One of two crossed jaws that trim plastic gates up to 10 mm; 1,500 a year of this hand. Origin: pivot axis, mid-thickness, jaws closed.

- The opposite jaw laps it at half thickness, with a hub of radius 17. Both work in a 17.1 mm slot.
- It turns on a 15.96 mm journal whose 20 mm head, 2 thick, must lie flush. Load there: 4,670 N.
- A greased cone, 14° then 12° a side, squeezes the tail. It must touch 84.5 behind the pivot and 18.55 off centre when 8° open, and 81.2 and 8.14 when closed, at one point only.
- A 7 mm spring, 23 long when open, pushes the tails apart 25 behind the pivot.

Cut from about 38 to 58 ahead, flush with a face leaning 30° to the jaw's length. Torque reaches 122 N m. Edges lose 0.3 mm to regrinding and must still meet.

The edge needs hardness and the hub strength, and O1 tool steel gives both. The jaw is cut from plate, milled, turned at the tail, hardened and ground; forging dies would not pay at this number.

The blade's flat side leans 30°, so it lies on the moulding. A 50° bevel about 1 mm wide forms the edge, with a hollow behind it, so little is ground away at each sharpening. The heel stands back 0.8 mm, more than the wear, so worn edges still meet.

The half-thickness hub has a 16 mm bore. With 6 mm of bearing the pressure is 4,670 / (16 x 6) = 49 MPa. A 20.2 mm recess sinks the journal's head.

The tail ends in a turned crown of 30 mm radius, slimmer than the cone, so only the crown touches. An 8 mm pocket holds the spring.

The lap's root is the weak spot. A ball-ended relief keeps it away from the crotch; the stress is estimated at 660 MPa and is to be tested.

The model, in CadQuery:

```python
"""Upper jaw. Turns on the rivet's journal, under its head."""

from math import cos, radians, sin, sqrt, tan
import cadquery as cq


def sind(angle):
    return sin(radians(angle))


def cosd(angle):
    return cos(radians(angle))


def tand(angle):
    return tan(radians(angle))


LEAD_IN = 0.5
ROOT_R = 0.5  # in the inside corners of hardened pieces
JAW_THICK = 17
JAW_OPEN = 8
HUB_R = 17
LAP_R = 18
LAP_PLAY = 0.04
HORN_X, HORN_R = 10.5, 1
CROTCH_R = 2  # the cutter's radius stays between hub and inner faces
TIP_X, TIP_WIDTH = -58, 12.5
BACK_X = -42  # where the blade's back starts to curve in
ROOT_GAP = 0.8  # the heel stands this far behind the edge, so that worn and reground edges still meet
HEEL_X, HEEL_R = -35, 7  # relief at the root of the edge
EDGE_START_X = HEEL_X - sqrt(HEEL_R**2 - (HEEL_R - ROOT_GAP) ** 2)
EDGE_LEAN, LEAN_X, LEAN_R = 30, -33, 12
STEP_X = -28
RIM_X, RIM_SLOPE = -46, 15
HOLLOW_WIDTH, HOLLOW_R, HOLLOW_SLOPE, HOLLOW_ROOT_R = 12.2, 9, 15, 1
EDGE_THICK, EDGE_ANGLE = 0.6, 50
TAIL_END, TAIL_GAP, TAIL_TAPER = 88, 1.5, 5.5
BACK_R = 6
CAM_AXIS = 2.2  # from the closed jaws' centreline
CAM_X, CAM_Y, CAM_R = 75, -21.2, 30  # the crown's arc
CAM_TAPER, CAM_START_X = 10, 55  # the cone in which the crown runs out into the tail
RUN_OUT_X, RUN_OUT_ANGLE, RUN_OUT_R = 30, 30, 30
POCKET_D, POCKET_X, POCKET_FLOOR = 8, 25, 11.5  # square to the spring when the jaws are open
POCKET_WALL = 6.2  # from the floor to the lead-in
SCOOP_D, SCOOP_X, SCOOP_FLOOR = 6, -19, 5
SCOOP_Z = SCOOP_D / 2 - 0.1  # it dips just under the lap
RIVET_HEAD_D, RIVET_HEAD = 20, 2
JOURNAL_D = 16
HEAD_SEAT_D = RIVET_HEAD_D + 0.2

half, reach = JAW_THICK / 2, 2 * JAW_THICK
lap_z = -LAP_PLAY / 2
lap_plane = cq.Plane((0, 0, lap_z))
front_crotch = (-sqrt(HUB_R**2 - ROOT_GAP**2), ROOT_GAP)
rear_crotch = (sqrt(HUB_R**2 - ROOT_GAP**2), -ROOT_GAP)


def nearest(*point):
    return cq.selectors.NearestToPointSelector(point)


def tail_back(x):
    """Distance of the tail's back, a tangent to the hub, from the centreline."""
    return HUB_R / cosd(TAIL_TAPER) - x * tand(TAIL_TAPER)


def jaw_outline():
    """The closed jaw seen along the pivot. Its blade lies at +y."""
    hub_end = (HUB_R * sind(TAIL_TAPER), -HUB_R * cosd(TAIL_TAPER))
    return (
        cq.Workplane(lap_plane)
        .moveTo(0, HUB_R)
        .lineTo(BACK_X, HUB_R)
        .tangentArcPoint((TIP_X, TIP_WIDTH), relative=False)
        .lineTo(TIP_X, 0)
        .lineTo(EDGE_START_X, 0)
        .radiusArc((HEEL_X, ROOT_GAP), HEEL_R)
        .lineTo(*front_crotch)
        .radiusArc(hub_end, -HUB_R)
        .lineTo(TAIL_END, -tail_back(TAIL_END))
        .lineTo(TAIL_END, -TAIL_GAP)
        .lineTo(*rear_crotch)
        .radiusArc((0, HUB_R), -HUB_R)
        .close()
    )


def back_rounding():
    """The tail's back is rounded along a line that leaves the tail behind the hub and clears the rest."""
    end, clear = TAIL_END + 3 * BACK_R, 2 * HUB_R
    run_out = (RUN_OUT_X, -tail_back(RUN_OUT_X))
    away = (RUN_OUT_X - (clear - tail_back(RUN_OUT_X)) / tand(RUN_OUT_ANGLE), -clear)
    return (
        cq.Workplane("XY", origin=(0, 0, -half))
        .polyline([(end, clear), (end, -tail_back(end)), run_out, away,
                   (TIP_X - clear, -clear), (TIP_X - clear, clear)])
        .close()
        .extrude(JAW_THICK)
        .edges("|Z")
        .filter(lambda corner: abs(corner.Center().x - RUN_OUT_X) > 1)
        .fillet(2 * BACK_R)
        .edges(nearest(*run_out, 0))
        .fillet(RUN_OUT_R)
        .faces("<Z or >Z")
        .edges()
        .fillet(BACK_R)
    )


def lap_room():
    """The room for the other jaw's hub. It flares round the horns of blade and tail."""
    horns = [(-1, 1, HUB_R + HORN_R / 10), (1, -1, tail_back(HORN_X) + HORN_R / 10)]
    room = cq.Workplane(lap_plane).circle(LAP_R).extrude(JAW_THICK)
    room = room.union(cq.Workplane(lap_plane).rect(2 * HORN_X, 3 * HUB_R).extrude(JAW_THICK))
    for way_x, way_y, back in horns:
        flare = (
            cq.Workplane(lap_plane)
            .center(way_x * HORN_X, way_y * (back + HUB_R / 2))
            .rect(HORN_X, HUB_R)
            .extrude(JAW_THICK)
        )
        room = room.union(flare)
        room = room.edges("|Z").edges(nearest(way_x * HORN_X, way_y * back, half)).fillet(HORN_R)
    return room.faces("<Z").edges().fillet(ROOT_R)


WALL_HEIGHT = JAW_THICK * cosd(EDGE_LEAN) + (STEP_X - LEAN_X) * sind(EDGE_LEAN)
EDGE_ROOT = (STEP_X - WALL_HEIGHT * sind(EDGE_LEAN), 0, JAW_THICK / 2 - WALL_HEIGHT * cosd(EDGE_LEAN))
WALL = cq.Plane(EDGE_ROOT, (0, -1, 0), (-cosd(EDGE_LEAN), 0, sind(EDGE_LEAN)))
DIP = (STEP_X - RIM_X) / (1 / tand(RIM_SLOPE) + tand(EDGE_LEAN))
DIP_CORNER = (STEP_X - DIP * tand(EDGE_LEAN), JAW_THICK / 2 - DIP)  # (x, z)


def blade_cut(points, corner, radius):
    """A cut right across the blade, drawn in (x, z), with one of its corners rounded."""
    return (
        cq.Workplane("XZ", origin=(0, reach, 0))
        .polyline(points)
        .close()
        .extrude(2 * reach)
        .edges(nearest(corner[0], 0, corner[1]))
        .fillet(radius)
    )


def blade_hollow():
    """The blade's hollow, which starts from the wall."""
    knee = (-HOLLOW_WIDTH, EDGE_THICK + HOLLOW_WIDTH * tand(HOLLOW_SLOPE))
    return (
        cq.Workplane(WALL)
        .polyline([(HOLLOW_R, EDGE_THICK - HOLLOW_R * tand(HOLLOW_SLOPE)), knee,
                   (knee[0], reach), (HOLLOW_R, reach)])
        .close()
        .extrude(reach)
        .edges(nearest(*WALL.toWorldCoords((*knee, reach / 2)).toTuple()))
        .fillet(HOLLOW_R)
        .faces(cq.selectors.DirectionMinMaxSelector(WALL.zDir, False))
        .edges()
        .fillet(HOLLOW_ROOT_R)
    )


hub_half = (
    jaw_outline()
    .extrude(-(half + lap_z))
    .edges("|Z")
    .edges(nearest(*front_crotch, -half / 2) + nearest(*rear_crotch, -half / 2))
    .fillet(CROTCH_R)
)
lap_half = jaw_outline().extrude(half - lap_z)
part = hub_half.union(lap_half).intersect(back_rounding()).cut(lap_room())

# Cam
crown = (CAM_X + CAM_R * sind(CAM_TAPER), -CAM_Y - CAM_R * cosd(CAM_TAPER))
start = (CAM_START_X, crown[1] - (crown[0] - CAM_START_X) * tand(CAM_TAPER))
end = (TAIL_END, -CAM_Y - sqrt(CAM_R**2 - (TAIL_END - CAM_X) ** 2))
cam = (
    cq.Workplane("XY")
    .moveTo(*start)
    .lineTo(*crown)
    .tangentArcPoint(end, relative=False)
    .lineTo(reach + TAIL_END, end[1])
    .lineTo(reach + TAIL_END, -reach)
    .lineTo(CAM_START_X, -reach)
    .close()
    .revolve(360, (0, -CAM_AXIS, 0), (1, -CAM_AXIS, 0))
)
part = part.cut(cam)

# Blade
lean = blade_cut(
    [(LEAN_X, -half), (LEAN_X - reach, reach * tand(EDGE_LEAN) - half), (LEAN_X - reach, -reach),
     (STEP_X, -reach), (STEP_X, -half)],
    (LEAN_X, -half), LEAN_R)
rim = blade_cut([(RIM_X, half), DIP_CORNER, (STEP_X, half)], DIP_CORNER, HOLLOW_ROOT_R)
part = part.cut(lean).cut(rim).cut(blade_hollow())

# Ground bevel of the edge
bevel = (
    cq.Workplane(WALL)
    .polyline([(0, 0), (-half, half * tand(EDGE_ANGLE)), (1, half), (1, 0)])
    .close()
    .extrude(reach)
)
part = part.cut(bevel)

# Spring pocket
pocket = (
    cq.Workplane("XY", origin=(POCKET_X, -POCKET_FLOOR, 0))
    .polyline([(0, 0), (POCKET_D / 2, 0), (POCKET_D / 2, POCKET_WALL),
               (POCKET_D / 2 + 2, POCKET_WALL + 2), (0, POCKET_WALL + 2)])
    .close()
    .revolve(360, (0, 0, 0), (0, 1, 0))
    .rotate((0, 0, 0), (0, 0, 1), JAW_OPEN)
)
part = part.cut(pocket)

# Relief at the lap's root
scoop = (
    cq.Workplane("XY", origin=(SCOOP_X, SCOOP_FLOOR, SCOOP_Z))
    .moveTo(0, 0)
    .radiusArc((SCOOP_D / 2, -SCOOP_D / 2), SCOOP_D / 2)
    .lineTo(SCOOP_D / 2, -HUB_R)
    .lineTo(0, -HUB_R)
    .close()
    .revolve(360, (0, 0, 0), (0, 1, 0))
)
part = part.cut(scoop)

face = -JAW_THICK / 2
journal_r, head_r, edge = JOURNAL_D / 2, HEAD_SEAT_D / 2, LEAD_IN
bore = (
    cq.Workplane("XZ")
    .moveTo(0, face)
    .lineTo(head_r, face)
    .lineTo(head_r, face + RIVET_HEAD - ROOT_R)
    .radiusArc((head_r - ROOT_R, face + RIVET_HEAD), -ROOT_R)
    .lineTo(journal_r + edge, face + RIVET_HEAD)
    .lineTo(journal_r, face + RIVET_HEAD + edge)
    .lineTo(journal_r, lap_z)
    .lineTo(0, lap_z)
    .close()
    .revolve(360, (0, 0, 0), (0, 1, 0))
)

result = part.cut(bore)
```
